The top motor of a drone's camera mount needs a case that keeps out dust and carries its electronics. 60 a year.

Origin: the motor's axis at the height of its support tube, which runs backward.
- Motor housing: 77 diameter, from −20 to +18; four M3 threads in its underside on a 65 circle, at 45° to the tube.
- Its tube socket, 32 diameter, runs back to 76. The case must go on from below with the tube in place.
- Under the housing: a motor plug down to −27; leads to a hole 43 behind the axis and to the right side.
- Controller: 76 × 30 × 8, taped inside the right wall; 11 mm button 4 ahead, 6 up.
- Two battery leads, each of two 2.5 mm cores, come in over the tube socket.
- Receiver, 60 g: on the front, two M3 screws 20 to each side, and a lead.
- A flat lid closes the top at +23.

It is a thin box full of openings and carries little more than a receiver, so I print it in PA12 powder; a mould would not pay at 60 a year.

The box is 112 × 95 mm with 2 mm walls. Front and left walls clear the motor housing by 1.5 mm. The right wall stands further out, so the 8 mm controller fits with 4.5 mm behind it. The back wall has a 33 mm slot, round at the bottom and open at the top, so the case rises past the tube socket. That leaves a gap between socket and lid, 33 mm wide and 7 mm high at the middle, about 3.6 cm² in all, which would let dust in. I fill it with a soft foam block, 44 mm wide, 24 high and 10 thick, its underside cut to the socket's curve and slit for the battery leads. It goes in from above, astride the socket and against the inside of the back wall, where it overlaps the slot by 5.5 mm on each side. The lid squeezes it by 1 mm and so holds it; it isn't glued, because it must come out before the case can come off.

Wiring goes under the 2.5 mm floor. A dome 58 mm across reaches down to −31 and leaves 2 mm below the motor plug. Two channels, 13 mm wide inside, lead from it to the tube's lead hole and to the controller's side.

Four posts of 10.5 mm take tapping screws for the lid. Four M3 screws through the floor, just outside the dome, hold the case. The right wall also has a shallow raised frame.

The part in CadQuery (millimetres):

```python
"""Pan cover."""

import cadquery as cq

CLEAR = {3: 3.4, 4: 4.5, 5: 5.5, 6: 6.6}  # ISO 273 medium


class CUP:
    bottom = 20
    tail = 32
    lead = 42
    cover_circle = 65


class COVER:
    wall = 2
    floor = 2.5
    dome_d = 58
    dome = 8.5
    channel = 17
    back = 70
    front = 42
    near = 53
    far = 42
    top = 23
    button = (4, 6)
    bezel = 1.2


class RECEIVER:
    screws = 20


def oblong(u0, u1, v0, v1, r, start, end):
    """A round-cornered block, drawn in x, z and reaching from start to end on Y."""
    block = cq.Workplane("XY", origin=(u0, start, v0)).box(u1 - u0, end - start, v1 - v0, centered=False)
    return block.edges("|Y").fillet(r)


def channels(width, bottom):
    """Round-ended channels from the centre to the tube socket and to the side."""
    height = -CUP.bottom - bottom
    back, side = CUP.lead + 1, CUP.lead + 2
    return (
        cq.Workplane("XY", origin=(-back / 2, 0, bottom))
        .slot2D(back + width, width)
        .extrude(height)
        .union(
            cq.Workplane("XY", origin=(0, -side / 2, bottom))
            .slot2D(side + width, width, 90)
            .extrude(height)
        )
    )


def wire_dome(body):
    """The dome under a gimbal housing, with channels to the tube socket and to the side."""
    floor, wall = -CUP.bottom - COVER.floor, COVER.wall
    bottom = floor - COVER.dome
    dome = cq.Workplane("XY", origin=(0, 0, bottom)).circle(COVER.dome_d / 2).extrude(COVER.dome)
    hollow = (
        cq.Workplane("XY", origin=(0, 0, bottom + wall))
        .circle(COVER.dome_d / 2 - wall)
        .extrude(-CUP.bottom - bottom - wall)
    )
    screws = (
        cq.Workplane("XY", origin=(0, 0, floor))
        .polarArray(CUP.cover_circle / 2, 45, 360, 4)
        .circle(CLEAR[3] / 2)
        .extrude(COVER.floor)
    )
    return (
        body.union(dome)
        .union(channels(COVER.channel, bottom))
        .cut(hollow)
        .cut(channels(COVER.channel - 2 * wall, bottom + wall))
        .cut(screws)
    )


def pan(bottom, inset=0):
    """The pan's plan, drawn in by inset and raised from bottom to the top."""
    return (
        cq.Workplane("XY", origin=(inset - COVER.back, inset - COVER.near, bottom))
        .box(
            COVER.back + COVER.front - 2 * inset,
            COVER.near + COVER.far - 2 * inset,
            COVER.top - bottom,
            centered=False,
        )
        .edges("|Z and <X").fillet(6 - inset)
        .edges("|Z and >X").fillet(18 - inset)
    )


LID_SCREWS = [(-64, 36), (-64, -30), (33, 33), (35, -36)]

floor = -CUP.bottom - COVER.floor
part = pan(floor).faces("<Z").edges().fillet(2).cut(pan(-CUP.bottom, COVER.wall))

# lid screws
part = part.union(
    cq.Workplane("XY", origin=(0, 0, -CUP.bottom))
    .pushPoints(LID_SCREWS)
    .circle(10.5 / 2)
    .extrude(COVER.top + CUP.bottom)
)
part = part.cut(
    cq.Workplane("XY", origin=(0, 0, COVER.top))
    .pushPoints(LID_SCREWS)
    .circle(2.3 / 2)
    .extrude(-10)
)

# a foam block fills it above the socket
part = part.cut(
    cq.Workplane("YZ", origin=(-COVER.back, 0, COVER.top / 2))
    .slot2D(COVER.top + CUP.tail + 1, CUP.tail + 1, 90)
    .extrude(COVER.wall)
)

# bezel, window and button
bezel = oblong(-63, 23, -19, 22, 6, -COVER.near - COVER.bezel, -COVER.near).cut(
    oblong(-58, 18, -14, 17, 3, -COVER.near - COVER.bezel, -COVER.near)
)
part = part.union(bezel).cut(oblong(-36, -6, -7, 13, 4, -COVER.near, 0.8 - COVER.near))
part = part.cut(
    cq.Workplane("XZ", origin=(0, -COVER.near, 0))
    .moveTo(*COVER.button)
    .circle(12 / 2)
    .extrude(-COVER.wall)
)

# receiver screws and lead
part = part.cut(
    cq.Workplane("YZ", origin=(COVER.front, 0, 0))
    .pushPoints([(RECEIVER.screws, 0), (-RECEIVER.screws, 0)])
    .circle(CLEAR[3] / 2)
    .extrude(-COVER.wall)
)
part = part.cut(
    cq.Workplane("YZ", origin=(COVER.front, -RECEIVER.screws, 10))
    .circle(6 / 2)
    .extrude(-COVER.wall)
)

result = wire_dome(part)
```
